At the front of a small floor robot, a loose 10 mm acetal ball must roll in any direction and stay in place when the robot is lifted. The part that holds it mounts in a 12.5 mm round hole in a 3 mm acrylic plate, whose underside is 11 mm above the floor; the plate's nearest edge is 9.5 mm from the hole's centre. One ball may carry 1 N. Acrylic cracks if it is strained or touched by harsh adhesives. The floor is dry, smooth and indoors, and 3,000 are needed a year.

The ball has to snap in and stay, which calls for a tough, slightly elastic plastic that slides well dry. PA6 does both, and injection moulding forms the socket in one piece.

The socket is 0.1 mm larger than the ball all round. Its lip, 1.55 mm below the ball's centre, opens to 9.72 mm, so the ball passes with 0.28 mm of interference. The lip is 0.7 mm thick so that it can stretch, and it clears the floor by over 3 mm. The ball bears at its crown in a small dimple.

A 15 mm flange, 1.4 mm thick, passes the weight to the plate's underside. The tube above it is 12.2 mm across: 0.3 mm of play leaves room for neutral silicone and puts no strain on the acrylic. The tube is open at the top, which keeps its wall near 1 mm, and its walls are drafted.

The part in CadQuery (millimetres):

```python
"""Caster housing. A cup that stands through the plate, a flange under it and a socket whose lip keeps the ball. The ball bears at its crown, in a dimple of the cup's floor. The origin is the ball's centre, 5 mm above the ground and 6 mm below the plate's underside; z points up."""

import math
import cadquery as cq

ROOT_R = 0.4  # inside corners of mouldings
MOTOR_H = 10
TYRE_D = 38
AXLE_Z = TYRE_D / 2
PLATE_T = 3
DECK_Z = AXLE_Z - MOTOR_H / 2
PLATE_Z = DECK_Z - PLATE_T
CASTER_HOLE = 12.5
CASTER_PLAY = 0.3  # on the tube's diameter, for the glue
CASTER_LEAD = 0.3
CASTER_H = 14
CASTER_WALL = 1
CASTER_DRAFT = 0.15  # on the radius of each wall
FLANGE_D = 15
FLANGE_T = 1.4  # also of the floor
BALL_D = 10
BALL_PLAY = 0.1  # all round
LIP_DROP = 1.55  # the socket's lip below the ball's centre
LIP_T = 0.7

ball = BALL_D / 2 + BALL_PLAY
tube = (CASTER_HOLE - CASTER_PLAY) / 2
seat = PLATE_Z - BALL_D / 2
under, mouth = seat - FLANGE_T, tube - CASTER_DRAFT
lip, dimple = (math.sqrt(ball**2 - LIP_DROP**2), -LIP_DROP), (math.sqrt(ball**2 - under**2), under)
armpit, gutter, ceiling = (ball + CASTER_WALL, under), (mouth - CASTER_WALL, seat), (ball - CASTER_DRAFT / 2, under)

section = (
    cq.Workplane("XZ")
    .moveTo(*lip)
    .lineTo(lip[0] + LIP_T, -LIP_DROP)
    .lineTo(armpit[0] - CASTER_DRAFT, 0)
    .lineTo(*armpit)
    .lineTo(FLANGE_D / 2, under)
    .lineTo(FLANGE_D / 2, seat)
    .lineTo(tube, seat)
    .lineTo(mouth, CASTER_H - CASTER_LEAD)
    .lineTo(mouth - CASTER_LEAD, CASTER_H)
    .lineTo(mouth - 0.8 * CASTER_WALL, CASTER_H)
    .lineTo(*gutter)
    .lineTo(0, seat)
    .lineTo(0, ball)
    .threePointArc((dimple[0] / 2, math.sqrt(ball**2 - (dimple[0] / 2) ** 2)), dimple)
    .lineTo(*ceiling)
    .lineTo(ball, 0)
    .threePointArc((math.sqrt(ball**2 - (LIP_DROP / 2) ** 2), -LIP_DROP / 2), lip)
    .close()
)
housing = (
    section.revolve(360, (0, 0), (0, 1))
    .edges("%CIRCLE")
    .filter(
        lambda e: any(
            abs(e.radius() - r) < 1e-4 and abs(e.Center().z - z) < 1e-4
            for r, z in (armpit, gutter, ceiling)
        )
    )
    .fillet(ROOT_R)
)

result = housing
```
